The body of a plug-in 1000 V surge cartridge. x is from the module's middle, y forward from the rail, z from the cartridge's middle (mm). 300,000 a year.

- Bay: 18 wide, 45.2 high, floor y 8.8. Its keyways are x ±0.9, widened to +2.2 from y 37; fit one way up only.
- Disc 34 × 34 × 5 centred on y 32.7, potted to x 0.1.
- Blades 12 × 1.2 leave at y 28, x 0, top and bottom; their legs, 28 wide, lie at z ±18.9 to ±20.1.
- A lever with a Ø2.6 bore turns 28° about y 13.5, z 0, its plate at x −1.2 to −2.4. It strikes at y 49.8, z −18.1 with 36 mJ; its 3.2 N spring hooks there. The lever's flag, x ±5, sweeps at 43.1 to 44.1 from the pivot, between marker and pane.
- Pane 15 × 7 × 1 at y 58.9 and marker 15 × 5.2 × 1 at y 52.3, both at z 9.5; view 8 × 4.
- A cap closes the −x side: skirt 0.9 thick to x −0.7, snap eyes at y 16 and 50.
- 70 °C; no flame.

Everything is laid in from one side, so the body is a tray of PBT-GF30 V0, injection moulded along x. Three side cores form the window opening and the snap barbs at top and bottom.

The floor is 1.2 thick. The end walls are 2 thick up to a ledge at x −0.6 and 1 thick above it, where the cap's skirt laps over them by 7. The flank then has no seam near live parts.

Ribs centre the disc and are slit for the blades' legs. A partition keeps the resin out of the flag's chamber, and a dam keeps it from the upper blade's seat.

The lever turns on a 2.4 pin. One post serves as spring anchor and as the lever's stop, and a 2.8 wide buttress backs it against the blow.

Keys stand 4 out at top and bottom, from x −0.6 to +2. Turned over, they foul the narrow side of the keyway. Small grooves near the front give fingers a hold.

The model, in CadQuery:

```python
"""Cartridge body. A tray with a pocket for the varistor and a chamber for the flag. Its wall rises inside the cover's skirt."""

from math import cos, radians, tan
import cadquery as cq

PITCH = 18
HALF = PITCH / 2
RIB = 1.2
DRAFT = 0.5
PLAY = 0.2
FIT = 0.1
SHOULDER = 44  # DIN 43880
BAY_FLOOR, BAY_HALF = 8.8, 22.6
CART_HALF, CART_TOP = HALF - PLAY, BAY_HALF - PLAY  # nose 45 high, DIN 43880
CART_FRONT, CART_BULGE = 62.1, 2
CART_WALL, FRONT_WALL, CART_FLOOR = 2, 1.3, 1.2
CART_INSIDE = CART_HALF - CART_FLOOR
LEDGE, SKIRT_T, SKIRT_END = -0.6, 0.9, 57.5
GRIP_Y, GRIP_R = (52.5, 54.2, 55.9, 57.6), 0.4
KEY_X, KEY_Y, KEY_NOSE, KEY_H = 2, (35, SHOULDER), 3, 4
DECK = -1.1  # top of the partition, on which the lever rides
PARTITION_Y = 50.6
SNAP_Y, SNAP_W, SNAP_BARB, SNAP_X = (16, 50), 3, 0.4, (-3.6, -1.9)
VIEW_Z, VIEW_W, VIEW_H = 9.5, 8, 4
PANE_T, PANE_H, PANE_Y = 1, 7, 58.9
MARKER_T, MARKER_H, MARKER_Y = 1, 5.2, 52.3
GROOVE_WALL = 0.9
DISC = 34
DISC_PLAY = 0.4
BLADE_T, BLADE_R, BLADE_Y, BLADE_W = 1.2, 1, 28, 12
LEG_X = (2.1, 7.1)
LEG_Z = 18.9
LEG_RIB_Y = (19, 30)
PIVOT_Y = 13.5
PIVOT_D = 2.4
PIVOT_BOSS_D = 3.6
TRIP = 28
LEVER_T, LEVER_X = 1.2, DECK - FIT
LEVER_FACE = LEVER_X - LEVER_T
ARM_Z = (2.3, 6.5)
FLAG_R = 43.1
STRIP_T = 0.5
POST_D, BUTTRESS_W = 2.4, 2.8
ANCHOR_Y = 49.8
ANCHOR_Z = (ARM_Z[0] - POST_D / 2) / cos(radians(TRIP)) - (ANCHOR_Y - PIVOT_Y) * tan(radians(TRIP))  # the anchor is the lever's stop


def side(x, y=0, z=0):
    """The plane of a sketch in y and z."""
    return cq.Workplane("YZ", origin=(x, y, z))


def rear(y):
    """The plane of a sketch in x and z; it extrudes toward the rail."""
    return cq.Workplane("XZ", origin=(0, y, 0))


def block(x, amount, y0, y1, z0, z1, draft=DRAFT):
    """A block that rises from x along the mould's opening, narrowing by the draft."""
    return side(x, (y0 + y1) / 2, (z0 + z1) / 2).rect(y1 - y0, z1 - z0).extrude(amount, taper=draft)


def gap(x, amount, y0, y1, z0, z1):
    """The room between drafted walls that rise from x; it widens by the draft."""
    grow = abs(amount) * tan(radians(DRAFT))
    return block(x + amount, -amount, y0 - grow, y1 + grow, z0 - grow, z1 + grow)


def post(x, amount, y, z, r):
    """A round post that rises from x, narrowing by the draft."""
    return side(x, y, z).circle(r).extrude(amount, taper=DRAFT)


def sketch_cartridge(inset=0, front_inset=0):
    """The side of a cartridge, or a line that lies so far inside it."""
    top, front = CART_TOP - inset, CART_FRONT - front_inset
    back, shoulder = BAY_FLOOR + inset, front - CART_BULGE
    return (
        cq.Sketch()
        .segment((shoulder, top), (back, top))
        .segment((back, top), (back, -top))
        .segment((back, -top), (shoulder, -top))
        .arc((shoulder, -top), (front, 0), (shoulder, top))
        .assemble()
        .vertices()
        .fillet(0.5 if inset else 1)
    )


def groove(amount, y, t, h):
    """The room for a plate that slides in behind the window."""
    return gap(CART_INSIDE, amount, y - FIT, y + t + FIT, VIEW_Z - h / 2 - FIT, VIEW_Z + h / 2 + FIT)


LIP_TOP = CART_TOP - SKIRT_T - FIT
SNAP_BARB_SECTION = [
    (SNAP_X[0], LIP_TOP - FIT), (SNAP_X[1] - 0.4, LIP_TOP + SNAP_BARB), (SNAP_X[1], LIP_TOP + SNAP_BARB), (SNAP_X[1], LIP_TOP - FIT)]

body = side(LEDGE).placeSketch(sketch_cartridge()).extrude(CART_HALF - LEDGE, taper=DRAFT)
grips = (  # finger grips
    side(CART_HALF)
    .pushPoints([(y, s * (CART_TOP + FIT)) for y in GRIP_Y for s in (-1, 1)])
    .circle(GRIP_R + (CART_HALF - LEDGE) * tan(radians(DRAFT)))
    .extrude(LEDGE - CART_HALF, taper=DRAFT)
)
body = body.cut(grips)

# the wall inside the cover's skirt, and the full front beyond the skirt's end
lip_h = -CART_INSIDE - LEDGE
lip_y = (BAY_FLOOR + SKIRT_T + FIT, SKIRT_END + 1.5)
lip = (
    side(LEDGE, sum(lip_y) / 2)
    .placeSketch(cq.Sketch().rect(lip_y[1] - lip_y[0], 2 * LIP_TOP).vertices().fillet(0.5))
    .extrude(lip_h, taper=DRAFT)
)
front = (
    side(LEDGE)
    .placeSketch(sketch_cartridge())
    .extrude(lip_h, taper=DRAFT)
    .intersect(block(LEDGE, lip_h, SKIRT_END + FIT, CART_FRONT + 1, -CART_TOP - 1, CART_TOP + 1))
)
body = body.union(lip.union(front))

# keys, off the middle so that the cartridge fits one way up only
keys = (
    cq.Workplane("XY")
    .polyline([(LEDGE, KEY_Y[0]), (BLADE_T / 2, KEY_Y[0]), (KEY_X, KEY_Y[0] + KEY_NOSE), (KEY_X, KEY_Y[1]), (LEDGE, KEY_Y[1])])
    .close()
    .extrude(CART_TOP + KEY_H, both=True)
)
pocket = (
    side(-CART_INSIDE)
    .placeSketch(sketch_cartridge(CART_WALL, FRONT_WALL))
    .extrude(2 * CART_INSIDE, taper=DRAFT)
)
body = body.union(keys).cut(pocket)

for y in SNAP_Y:
    barb = rear(y).polyline(SNAP_BARB_SECTION).close().extrude(SNAP_W / 2, both=True)
    body = body.union(barb).union(barb.mirror("XY"))

# partition, pivot boss, the marker's holder, and the dam that keeps the resin from the upper blade's seat, up to the deck
deck_h = DECK - CART_INSIDE
partition = block(CART_INSIDE, deck_h, PARTITION_Y, PARTITION_Y + RIB, -LIP_TOP + 0.5, LIP_TOP - 0.5)
dam = block(CART_INSIDE, deck_h, BAY_FLOOR + 1.5, PARTITION_Y + RIB / 2, DISC / 2 + DISC_PLAY, LEG_Z - STRIP_T)
pivot_rib = block(CART_INSIDE, deck_h, BAY_FLOOR + 1.5, PIVOT_Y, -RIB / 2, RIB / 2)
pivot_boss = post(CART_INSIDE, deck_h, PIVOT_Y, 0, PIVOT_BOSS_D / 2)
marker_holder = (
    block(
        CART_INSIDE, deck_h,
        PARTITION_Y + RIB / 2, MARKER_Y + MARKER_T + FIT + GROOVE_WALL,
        VIEW_Z - MARKER_H / 2 - 1, VIEW_Z + MARKER_H / 2 + 1)
    .cut(gap(CART_INSIDE, deck_h, MARKER_Y, FLAG_R + PIVOT_Y, VIEW_Z - VIEW_H / 2, VIEW_Z + VIEW_H / 2))
    .cut(groove(deck_h, MARKER_Y, MARKER_T, MARKER_H))
)
body = body.union(partition.union(dam).union(marker_holder)).union(pivot_rib.union(pivot_boss))

# ribs that centre the varistor, slit for the blades' legs
for y in LEG_RIB_Y:
    for z0, z1 in ((DISC / 2 + DISC_PLAY, LEG_Z), (LEG_Z + BLADE_T, LIP_TOP - 0.5)):
        rib = block(CART_INSIDE, LEG_X[0] - CART_INSIDE, y - RIB / 2, y + RIB / 2, z0, z1, draft=0)
        body = body.union(rib).union(rib.mirror("XY"))

# pivot pin, spring anchor with a buttress that backs it where the lever strikes, and the window's holder
pin = post(DECK, -DECK - CART_INSIDE, PIVOT_Y, 0, PIVOT_D / 2)
anchor = post(CART_INSIDE, -2 * CART_INSIDE, ANCHOR_Y, ANCHOR_Z, POST_D / 2 + FIT * 0.8)
buttress = block(
    CART_INSIDE, LEVER_FACE - FIT - CART_INSIDE,
    ANCHOR_Y - BUTTRESS_W / 2, ANCHOR_Y + BUTTRESS_W / 2, -LIP_TOP + 0.5, ANCHOR_Z)
window_holder = (
    block(
        CART_INSIDE, -2 * CART_INSIDE,
        PANE_Y - GROOVE_WALL - FIT, CART_FRONT - FRONT_WALL + FIT,
        VIEW_Z - PANE_H / 2 - 1.2, VIEW_Z + PANE_H / 2 + 1.2)
    .cut(gap(CART_INSIDE, -2 * CART_INSIDE, FLAG_R + PIVOT_Y, PANE_Y, VIEW_Z - MARKER_H / 2, VIEW_Z + MARKER_H / 2))
    .cut(groove(-2 * CART_INSIDE, PANE_Y, PANE_T, PANE_H))
)
body = body.union(pin).union(anchor).union(buttress).union(window_holder)

# window opening, and the blades' slots, whose sills follow the bends
view = (
    rear(PANE_Y + PANE_T / 2)
    .center(0, VIEW_Z)
    .rect(VIEW_W, VIEW_H)
    .extrude(PANE_Y - CART_FRONT)
    .edges("|Y")
    .fillet(0.5)
)
slot = block(
    -CART_INSIDE, CART_INSIDE + BLADE_T / 2,
    BLADE_Y - BLADE_W / 2 - FIT, BLADE_Y + BLADE_W / 2 + FIT, LEG_Z, CART_TOP + 1)
bend_x, bend_z = BLADE_T / 2 + BLADE_R, LEG_Z + BLADE_T + BLADE_R
sill = (
    rear(BLADE_Y)
    .moveTo(0, LEG_Z + BLADE_T)
    .lineTo(bend_x, LEG_Z + BLADE_T)
    .threePointArc(
        (bend_x - BLADE_R * cos(radians(45)), bend_z - BLADE_R * cos(radians(45))),
        (BLADE_T / 2, bend_z))
    .lineTo(BLADE_T / 2, CART_TOP)
    .lineTo(0, CART_TOP)
    .close()
    .extrude(BLADE_W / 2, both=True)
)
body = body.cut(view)
for tool in (slot, sill):
    body = body.cut(tool).cut(tool.mirror("XY"))

result = body
```
